The piston that releases the tool in a milling spindle has a tail, which slides through the aluminium rear plate. This part gives its seal a bore to run in. Distances run rearward from the face on which the piston rests.
- Plate: bore 36 mm, 17 mm deep, with a floor that has a 20 mm hole. It may warm by 40 K and must stay oil-tight round the part.
- Piston tail: 29.96 mm across and 16 mm long. Its O-ring stands 30.6 mm across and lies 12.7 mm behind the piston's face.
- Stroke: 8 mm forward and back, half a million times.
- Oil at 50 bar acts on the front. At rest a spring holds the piston against the part with about 0.6 kN.
- The tail is pushed in from the front at assembly.
- 300 a year.

Over its life the seal slides 16 mm x 500,000 = 8 km, too far for a bore in the aluminium itself. I use a bush of 42CrMo4, turned and ground.

It is pressed in 0.08 mm tight, at 36.08 mm. When the plate warms by 40 K it outgrows the steel by 36 x 0.000011 x 40 = 0.016 mm, so most of the grip remains and oil can't creep round the outside.

Pressing in squeezes the thin wall, so I make the bore 30.05 mm and expect it to close to about 30.0 mm. The tail then has 0.04 mm of play.

The mouth opens to 31.2 mm over 1.5 mm, wider than the O-ring, which therefore enters without being cut. At full stroke the seal's centre is still 12.7 - 8 = 4.7 mm inside, clear of that taper.

At 17 mm long the bush rests on the floor of its bore, which takes the push of the oil, and its front face is the piston's stop.

The part in CadQuery (millimetres):

```python
"""Tail bush. The bore in which the piston's tail seal slides."""

import cadquery as cq

EDGE = 0.4  # chamfer on turned edges
ROD_D = 30
TAIL_L = 16
TAIL_BUSH_D = 36
TAIL_FIT, TAIL_BORE = 0.08, ROD_D + 0.05  # the bush stays oil-tight in the warm plate; pressing it in closes its bore by 0.05

TAIL_BUSH_L = TAIL_L + 1

outer = (TAIL_BUSH_D + TAIL_FIT) / 2
bore = TAIL_BORE / 2

bush = (
    cq.Workplane("XZ")
    .polyline([
        ((ROD_D + 1.2) / 2, 0),
        (outer - EDGE, 0),
        (outer, EDGE),
        (outer, TAIL_BUSH_L - EDGE),
        (outer - EDGE, TAIL_BUSH_L),
        (bore + EDGE, TAIL_BUSH_L),
        (bore, TAIL_BUSH_L - EDGE),
        (bore, 1.5),
    ])
    .close()
    .revolve(360, (0, 0, 0), (0, 1, 0))
)

result = bush
```
